- Turns the downward push of a foot pedal into a forward push on a microswitch.
- Datum: middle of the pivot axis, a 2.0 mm rivet along x; y rear, z up, mm.
- Pivots between two fixed ears, 16.4 apart inside.
- Pushed from above by a rounded pad of 7 radius, which touches at y 15.8, z 5.3 and moves down 3.2.
- Switch plunger: 3.6 across, tip at y -7.7, z -9.45. It trips at 2 N after 1.2 ± 0.4 of forward travel and bottoms at 2.2.
- Between pivot and plunger it passes a window in a fixed plate: 9.4 wide, y -9.3 to -6.3, z -4.3 to -3.5.
- Parts scatter by about ±0.5 at the plunger. A bottomed switch must not be crushed; allow about 6 N.
- 100,000 strokes, damp air, 20,000 pieces a year.

The plunger needs well over 1.2 mm but must not be crushed when parts add up badly. So the lever is also a spring: 0.6 mm hard stainless strip, 301, from a progressive die.

The pad's 3.2 mm drop turns it about 11.7°. At 9.45 mm below the pivot the blade then moves about 2.2 mm, less what flex and play take. I expect it to give roughly 0.1 mm per newton, to be measured. At 6 N the bending stress in the 8 mm wide blade is 6 × 14.5 / 0.48 = 180 MPa, low for this strip.

The long arm reaches 22 mm back, well past the pad. The short arm hangs 12.5 mm below the pivot, so the plunger stays on it through the swing. Two ears fold down to the rivet, 15.6 mm over their outsides, with 2.1 mm holes. Hard strip cracks in tight bends, so the inside radii are 2.4 mm at the ears and 3.6 mm at the heel.

The model, in CadQuery:

```python
"""Lever."""

import cadquery as cq

EAR_R = 3
LEVER_T, LEVER_R, LEVER_EAR, HEEL_R = 0.6, 2.4, 4.7, 3.6  # spring strip: it gives 0.1 mm a newton at the plunger, so a bottomed switch is not crushed
LEVER_W = 15.6
RIVET_HOLE = 2.1
ARM_W, LONG_ARM, SHORT_ARM, ARM_BACK = 8, 22, 12.5, 7.7


def yoke(width, hole, sheet, radius, ear):
    """A channel of sheet with two round ears, about the rivet's axis; its back lies below."""
    outer = cq.Workplane("XY").box(width, 2 * EAR_R, 4 * ear + 2 * sheet).edges("|Y").fillet(radius + sheet)
    inner = cq.Workplane("XY").box(width - 2 * sheet, 2 * EAR_R, 4 * ear).edges("|Y").fillet(radius)
    ears = (
        cq.Workplane("YZ")
        .moveTo(-EAR_R, 0)
        .lineTo(-EAR_R, -2 * ear)
        .lineTo(EAR_R, -2 * ear)
        .lineTo(EAR_R, 0)
        .threePointArc((0, EAR_R), (-EAR_R, 0))
        .close()
        .extrude(width, both=True)
    )
    rivet = cq.Workplane("YZ").circle(hole / 2).extrude(width, both=True)
    return outer.cut(inner).translate((0, 0, ear)).intersect(ears).cut(rivet)


heel, top = LEVER_T - ARM_BACK, LEVER_EAR + LEVER_T
arm = (
    cq.Workplane("YZ")
    .moveTo(-ARM_BACK, -SHORT_ARM)
    .lineTo(heel, -SHORT_ARM)
    .lineTo(heel, LEVER_EAR - HEEL_R)
    .tangentArcPoint((HEEL_R, HEEL_R))
    .lineTo(LONG_ARM, LEVER_EAR)
    .lineTo(LONG_ARM, top)
    .lineTo(heel + HEEL_R, top)
    .tangentArcPoint((-HEEL_R - LEVER_T, -HEEL_R - LEVER_T))
    .close()
    .extrude(ARM_W / 2, both=True)
    .edges("(|Z and >Y) or (|Y and <Z)")
    .fillet(1)
)

result = arm.union(
    yoke(LEVER_W, RIVET_HOLE, LEVER_T, LEVER_R, LEVER_EAR).rotate((0, 0, 0), (0, 1, 0), 180)
)
```
